A bent tube keeps hands away from a moving rail on a paving clamp. It gets knocked and must be easy to replace. This part holds its lower end.

- The guard is a steel tube, 22 mm outside, 2 mm wall. Its lower end is straight, and it is drawn out along its own axis.
- Below is a steel lug, 10 mm thick, with a flat edge 40 mm long and square to the guard's axis. The guard's end stands on it.
- The guard's upper end is bolted elsewhere, about 515 mm away. A 500 N knock halfway puts 250 N sideways on this part.
- The guard must not rattle or lift out, and must come free with one hexagon key.
- Rain must drain. 600 a year.

A socket for a round tube is a short piece of thicker round tube, here 32 mm outside with a 4.5 mm wall. The 23 mm bore gives the guard 0.5 mm all round, so a slightly bent one still comes out. S355 welds to the lug.

It is 80 mm long, more than three times the guard's diameter, so the 250 N can't tip the guard far within its play. Both ends are open. The 10 mm lug covers only part of the lower one, and water runs out beside it.

One M8 hole is tapped through one wall, 68 mm up and 12 mm from the mouth. A short screw there pinches the guard against the far side, which stops rattle and lifting. The wall gives the screw 4.5 / 1.25 = 3.6 turns. The sleeve is sawn, drilled and tapped.

CAD program (build123d, mm):

```python
"""Guard sleeve. Tapped for the screw that pinches the guard."""

from build123d import *

M8 = 8
GUARD_SLEEVE = (32, 4.5)  # diameter, wall
GUARD_SCREW_Z = 68
GUARD_SLEEVE_L = 80


def ring(d, wall=0):
    """The section of a round tube, or of a rod."""
    return Face(Wire.make_circle(d / 2), [Wire.make_circle(d / 2 - wall)] if wall else [])


def on(plane, *spots):
    """Places on a plane, for holes."""
    return Locations(*[plane.location * Pos(*s) for s in spots or [(0, 0)]])


section = GUARD_SLEEVE
zs = (0, GUARD_SLEEVE_L)
d = M8
key_z = GUARD_SCREW_Z

with BuildPart() as part:
    extrude(ring(*section), zs[1] - zs[0])
    with on(Plane.YZ.offset(section[0] / 2), (0, key_z - zs[0])):
        Hole(d / 2, 10)

result = part.part
```
